Charging current enters a robotic mower through two contacts, one on each flank of the dock's plug. Design one; the same piece serves both sides. It carries 2 A at 21 V.

Datum: the plug's axis at the rear face of the mower's plastic socket. Distances go sideways from the axis and forward, towards the dock. The plug comes in from the front and stops at 4 mm. Its metal flank then lies 14.8 mm to the side and may shift by 0.5 mm either way.

The socket has an open slot 9.2 mm high, reaching 20 mm to each side. On its rear face there is a pilot hole for a 2.9 mm screw, 26 mm to the side. A 2.4 mm lead is soldered on behind the socket.

Rain and dew reach the contact, and it meets the plug several times a day. 80,000 a year.

A plug that may sit 0.5 mm off needs a contact that follows it, so this is a spring leaf. Phosphor bronze is springy, conducts well and is stamped and bent from strip. Nickel plating guards it in the wet.

The strip is 0.5 mm thick and 8 mm wide, which passes the slot. Its foot lies on the socket's rear face with a 3.2 mm screw hole, and runs on to 31 mm for the lead. From there the leaf turns forward, leans in to meet the flank about 23 mm ahead of the face, and flares out again to guide the plug in.

Pressed back by 1.7 mm over that length, it pushes with about 4 N and is stressed to some 270 MPa, which spring-hard strip bears. With the plug 0.5 mm away, nearly 3 N remain. Bends have an inside radius of 1.25 mm, two and a half times the thickness.

The leaf is drawn free. The bend 7 mm ahead of the face leans it in by about 18.5°, which brings its inner face to 13.1 mm from the axis and gives the 1.7 mm. At 14° that face would stand at 14.5 mm: the plug would press it back by only 0.3 mm, with about 0.7 N, and a plug that sits 0.5 mm away would leave a gap of 0.2 mm and no charge.

The flare ends 17 mm to the side. A plug that sits 0.5 mm nearer moves that end out by about 2.8 mm, to 19.8 mm, which is still inside the slot.

CAD program (CadQuery, mm):

```python
"""Socket contact."""

import cadquery as cq

# Drawn free: the plug presses the leaf back by 1.7
SOCKET_STRIP = (((31, -0.25), (18.5, -0.25), (18.5, 7), (13.15, 23), (16.8, 26.9)), 0.5, 8, 5)
STRIP_R = 1.5


def strip(line, thickness, width, hole_at):
    """A contact bent along its centre line, with a screw hole in the first leg."""
    x, y = line[0]
    path = cq.Wire.makePolygon([cq.Vector(*p) for p in line]).fillet(STRIP_R)
    contact = cq.Workplane("YZ", origin=(x, y, 0)).rect(thickness, width).sweep(path)
    hole = cq.Workplane("XZ", origin=(x - hole_at, y, 0)).circle(3.2 / 2).extrude(1, both=True)
    return contact.cut(hole)


result = strip(*SOCKET_STRIP)
```
